A quadcopter's battery is strapped on top of a flat deck, and something must lie between them to keep it from sliding and chafing.

- Pack: 106 x 43 mm underneath, 366 g with its plug, in a soft wrapper. It is changed every few minutes.
- Two straps pass through deck slots beside the pack. The slots' inner edges are 21 mm from the centre line.
- A hatch of 24 x 24 mm in the deck, with its centre 7 mm aft of the pack's middle, must stay usable when the battery is off.
- The part stays on the deck when the pack is lifted.
- Outdoor use, from sun to cold mornings; 40 a year.

Grip and weather resistance point to EPDM sheet, glued to the deck. It is cut by laser, which follows the outline and the hatch in one pass without a die.

The pad is 40 x 102 mm, 3 mm thick. Its edges stay 1 mm inside the strap slots, so the straps run free, and the pack overhangs it by 2 mm at each end. The 24 x 24 mm opening matches the deck's hatch. Outer corners have a 5 mm radius, which leaves no sharp tip to peel when packs are dragged on and off.

CAD program (build123d, mm):

```python
"""Battery pad."""

from build123d import *

HATCH = (0, 72, 24, 24)  # through deck and battery pad, over the video transmitter's sockets
WINDOW_R = 2.5
BATTERY_W = 43
BATTERY_L = 106
BATTERY_Y = 65
BATTERY_PAD_T = 3

with BuildPart() as pad:
    with BuildSketch():
        RectangleRounded(BATTERY_W - 3, BATTERY_L - 4, 5)
        with Locations((HATCH[0], HATCH[1] - BATTERY_Y)):
            RectangleRounded(*HATCH[2:], WINDOW_R, mode=Mode.SUBTRACT)
    extrude(amount=BATTERY_PAD_T)

result = pad.part
```
